Job: a hidden bar inside a toy robot's thigh that, together with the thigh, keeps the body upright while the leg swings 18° each way. One piece must serve both legs.

Datum: the bar's middle plane; sizes in mm.
- Upper pivot: a fixed steel pin, 5 diameter, which comes out of the pelvis flank 10.5 to one side and ends 3.4 past the middle plane. The bar turns on it.
- Lower pivot: a steel pin, 4 × 26, parallel and 49 below. It must turn with the bar; it reaches 8.6 to the pelvis side and 17.4 to the other.
- Thigh wall on the pelvis side: from 6.9 to 8.4 at the top, with a curved slot 8.2 wide whose ends should stop the stride; inside face at 3.8 by the knee.
- Play at the upper pivot decides how far the body leans: 0.15 at most.
- Load: 91 N, pull or push.
- 400,000 a year.

A flat bar would leave the thigh's slot with nothing to stop on and the upper pin bare. So the upper eye grows a sleeve of 8 mm diameter on the pelvis side. It reaches 9.8 mm from the middle plane, through the slot, and stops about 0.7 mm short of the flank. The slot's ends stop the sleeve, and on assembly it can be seen and held while the pin goes in.

The upper bore is 5.12 mm where it bears and opens toward the pelvis so that the mould's core lets go. The lower bore is 3.96 mm, a press fit on the 4 mm pin.

Between the eyes runs a cross section: a web 6.4 × 3 mm and a rib 2 × 6 mm, stiff both ways without a thick core. The weakest place in pull is beside the eyes, with about 20 mm², so 91 N gives 4.6 MPa. ABS, injection moulded and parted in the middle plane, is ample.

The part in FreeCAD (millimetres):

```python
"""Thigh link."""

import math
import FreeCAD as App
import Part
from FreeCAD import Vector

DRAFT, PIN_DRAFT = (math.tan(math.radians(a)) for a in (1.2, 1))
FAR = 45  # well past the bar's faces, so that the bores go right through
GRIP = 0.04
THIGH_L = 49
LEG_X = 32
PELVIS_W = 17.6
LINK_PIN_D = 5
KNEE_PIN_D = 4
LINK_IN, LINK_WEB, LINK_RIB, SLEEVE_D, KNEE_EYE_D, LINK_EYE_H = 4.4, (6.4, 3), (2, 6), 8, 7, 3.3
BEARING_PLAY = 0.12


def block(w, length, tip):
    """A drafted bar from the origin along -Y that has this width and length at its tip, and its root at Z = 0."""
    by = DRAFT * tip
    wedge = Part.makeWedge(-w / 2 - by, 0, -by, 0, -w / 2, w / 2 + by, tip, length + by, length, w / 2)
    return wedge.rotated(Vector(0, 0, 0), Vector(1, 0, 0), 90)


def peg(at, d, root, tip, draft=PIN_DRAFT):
    """A drafted round along Z that has this diameter at its tip."""
    length = abs(root - tip)
    return Part.makeCone(d / 2 + draft * length, d / 2, length, Vector(*at, root), Vector(0, 0, tip - root))


def bore(at, d, mouth, bottom, lead):
    """A straight hole down along Z with a lead-in at its mouth."""
    r = d / 2
    profile = [(0, mouth + 0.1), (r + lead + 0.1, mouth + 0.1), (r, mouth - lead), (r, bottom), (0, bottom), (0, mouth + 0.1)]
    face = Part.Face(Part.makePolygon([Vector(at[0] + x, at[1], z) for x, z in profile]))
    return face.revolve(Vector(*at, 0), Vector(0, 0, 1), 360)


top, foot, reach = (0, 0), (0, -THIGH_L), LEG_X - PELVIS_W - LINK_IN - 0.2

# its sleeve, on +Z, comes out through the thigh's slot, where it is seen and held as the leg goes on
web, rib = (block(w, THIGH_L, t / 2) for w, t in (LINK_WEB, LINK_RIB))
half = web.multiFuse([rib, peg(top, SLEEVE_D + 0.1, 0, LINK_EYE_H), peg(foot, KNEE_EYE_D, 0, LINK_EYE_H)]).removeSplitter()
link = half.fuse(half.mirror(Vector(0, 0, 0), Vector(0, 0, 1))).removeSplitter()
link = link.fuse(peg(top, SLEEVE_D - 0.04, LINK_EYE_H - 0.1, reach, PIN_DRAFT / 2)).removeSplitter()
link = link.cut(bore(top, LINK_PIN_D + BEARING_PLAY, reach, -FAR, 0.7))
link = link.cut(peg(top, LINK_PIN_D + BEARING_PLAY + 0.02, reach + 1, 1.5))
link = link.cut(bore(foot, KNEE_PIN_D - GRIP, LINK_EYE_H, -FAR, 0.3))

result = link.removeSplitter()
Part.show(result)
```
